A robot's claw has one moving finger; this piece is the fixed jaw that it closes against, and it also helps to carry a forearm blade.

Datum: the claw servo's axis, u outward and w up, in mm.
- It lies on the servo's lid, round a collar of 11.6 diameter on the axis and a smaller boss above it.
- Forearm walls, 2 thick, have inner faces at u -10.9 and 8.75, and slots for tabs 9 long centred at w -0.4. The outer wall's end rests on the jaw at w -8.4.
- Blade bracket in front: 2 mm thread-forming screws at (13.2, -12.4) and (13.2, -27.4).
- Blade, 3 thick, inner face at u 21.5: slot for a tab 9 long centred at w -27.4.
- The finger comes from the inner side and ends at w -35. It presses with 7 N at w -31.

400 pieces a year.

The jaw must grip, pass a servo collar and tie three neighbours together, all in one plane. Laser-cut acrylic, 2 mm thick, does this in one piece.

The top is a yoke. Its slot, 12.2 mm wide and open upward, goes round the collar and the boss, so the jaw slides on from below. A tab on each side enters a forearm wall, and the load reaches both.

At 7 N the claw's 0.22 N m becomes a pair of 10 N at walls 21.65 mm apart. The narrow leg of the yoke is 2.65 mm wide, and the force acts 2.3 mm beside its middle: 10 MPa in bending and 2 MPa direct.

A round relief of 1.6 mm in the corner under the outer wall lets that wall's end seat. Below, the gripping edge runs at u -0.5, and two teeth reach about w -36, just past the finger's tip. A 3 mm tab goes through the blade.

CAD program (CadQuery, mm):

```python
"""Jaw bracket. The claw's fixed jaw. Its yoke straddles the servo's collar, and hands a blow on the blade to both sides of the forearm.
x is u and y is w, but the origin is level with the elbow's axis, 43.1 above the claw servo's axis."""

import cadquery as cq

SHEET = 2  # extruded acrylic to ISO 7823-2, within 0.2
BLADE_SHEET = 3
SLOT_PLAY = 0.3  # on each side of the servo's collar
TAB_NOSE = 0.6
RELIEF = 1.6  # across the round cut in a loaded inside corner
M2_HOLE = 2.2
END_PLAY = 0.15
LINK_FLANGE = 0.5
SERVO_EAR_T = 2.5
SERVO_COLLAR_D = 11.6
HORN_TOP = 15
ARM_IN = 10.25
ARM_OUT = ARM_IN + SHEET
ELBOW_SERVO_U = ARM_IN - SERVO_EAR_T
ELBOW_PLATE_U = ELBOW_SERVO_U + HORN_TOP + SHEET / 2
ELBOW_IDLE_U = -(ARM_OUT + LINK_FLANGE + END_PLAY + SHEET / 2)
ELBOW_SPACER = 12
FOREARM_U = (ELBOW_IDLE_U + SHEET, ELBOW_PLATE_U - SHEET - ELBOW_SPACER)  # inner and outer plate
FOREARM_END = -51.5
CLAW_W = -43.1
BLADE_U = 21.5
BRACKET_FOOT = [(-0.5, -76), (16.2, -76), (16.2, -78), (BLADE_U, -78), (BLADE_U, -63), (16.2, -63), (16.2, FOREARM_END)]
JAW_TEETH = [[(-0.5, -74), (-0.5, -78.6), (3, -78.6), (7, -74)], [(13, -74), (13, -79.5), (17.5, -79.5), (17.5, -74)]]
JAW_TOP, JAW_TAB, JAW_HEEL = -37.5, (-43.5, 9), [(-3.5, -56.5), (-0.5, -59.5)]  # its yoke crosses the forearm and is tabbed into both sides
JAW_SCREWS = [(13.2, -55.5), (13.2, -70.5)]
BLADE_TAB = (-70.5, 9)


def outline(points, radius):
    """A polygon with rounded corners."""
    return cq.Workplane("XY").polyline(points).close().extrude(SHEET).edges("|Z").fillet(radius)


def tabs(x, y, wide, high):
    """A bar whose ends stand out of the plate as tabs, with noses that lead them into their slots."""
    bar = cq.Workplane("XY").box(wide, high, SHEET, centered=(True, True, False)).edges("|Z").chamfer(TAB_NOSE)
    return bar.translate((x, y, 0))


inner, outer = FOREARM_U[0] + SHEET / 2, FOREARM_U[1] - SHEET / 2
gap = SERVO_COLLAR_D + 2 * SLOT_PLAY

bracket = outline([*BRACKET_FOOT, (outer, FOREARM_END), (outer, JAW_TOP), (inner, JAW_TOP), (inner, FOREARM_END), *JAW_HEEL], 0.5)
for tooth in JAW_TEETH:
    bracket = bracket.union(outline(tooth, 0.5))
bracket = bracket.union(tabs(sum(FOREARM_U) / 2, JAW_TAB[0], outer - inner + 2 * SHEET, JAW_TAB[1]))
bracket = bracket.union(tabs(BLADE_U, BLADE_TAB[0], 2 * BLADE_SHEET, BLADE_TAB[1]))

yoke = cq.Workplane("XY").pushPoints([(0, JAW_TOP)]).slot2D(2 * (JAW_TOP - CLAW_W) + gap, gap, 90).extrude(SHEET)
relief = (
    cq.Workplane("XY")
    .pushPoints([(FOREARM_U[1] - SHEET / 2 + RELIEF / 4, FOREARM_END)])  # so that the outer plate's end seats
    .circle(RELIEF / 2)
    .extrude(SHEET)
)
screws = cq.Workplane("XY").pushPoints(JAW_SCREWS).circle(M2_HOLE / 2).extrude(SHEET)

result = bracket.cut(yoke).cut(relief).cut(screws)
```
